In the vacuum contactor a rocking shaft closes three poles at once. Each pole has a lever on that shaft; this is the lever, and 1,200 are needed a year.

Sizes are from the shaft's axis with the lever level. The shaft is 20 mm square, and the lever is bolted against its underside by two M6 bolts, 15 mm either side of the pole's middle. An upright M8 rod stands 70 mm in front. The lever lifts a round foot, 18 mm across, that slides on this rod under the contact spring. On opening it pushes down a nut on the rod below. The shaft rocks 5 degrees, while the rod moves straight.

The spring presses back with 150 N as the contacts touch, and 171 N when shut. This happens many times a day.

At the middle pole the lever passes through a window in the magnet's armature, directly in front of the shaft. The window is 54 mm wide and reaches from 9 to 18 mm below the axis.

The lever is a flat arm loaded at its tip, so I cut it by laser from 5 mm S235 plate and zinc plate it.

The spring bends it most at the two bolt holes: 171 x 70 = 12 N m on a net width of 36.8 mm, which gives 12,000/153 = 78 MPa. In 3 mm plate it would be about 217 MPa, close to yield, and the contactor works many times a day.

The arm is 50 mm wide at the shaft, which leaves 2 mm each side in the armature's window, and tapers toward the tip as the bending falls. In height it lies 1 mm below the window's top and 3 mm above its bottom.

The rod passes through a slot, 11.5 mm long and 9.5 mm wide. As the lever tilts 5 degrees, its tip moves about 1.5 mm fore and aft against the straight rod, and the slot's length takes this up. The 18 mm foot still bears on both sides of it.

CAD program (CadQuery, mm):

```python
"""Pole lever, level. Its top face is on z = 0, 10 mm below the shaft's axis; the front is toward -Y."""

import cadquery as cq

POLE_Y = 215
ROCKER_Y = 285
LEVER_L = ROCKER_Y - POLE_Y
LEVER_T = 5
LEVER_BOLTS = (-15, 15)
CLEAR = {3: 3.4, 4: 4.5, 5: 5.5, 6: 6.6, 8: 9, 10: 11, 12: 13.5}

lever = (
    cq.Workplane("XY")
    .polyline([(25, 10), (-25, 10), (-25, -10), (-11, -LEVER_L - 14), (11, -LEVER_L - 14), (25, -10)])
    .close()
    .extrude(-LEVER_T)
)
lever = lever.edges("|Z and (not (<Y or >Y))").fillet(5)
lever = lever.edges("|Z and >Y").fillet(2)
lever = lever.edges("|Z and <Y").fillet(6)

result = (
    lever.faces(">Z")
    .workplane(origin=(0, 0, 0))
    .pushPoints([(x, 0) for x in LEVER_BOLTS])
    .hole(CLEAR[6])
    .faces(">Z")
    .workplane(origin=(0, 0, 0))
    .pushPoints([(0, -LEVER_L - 0.7)])
    .slot2D(11.5, CLEAR[8] + 0.5, 90)
    .cutThruAll()
)
```
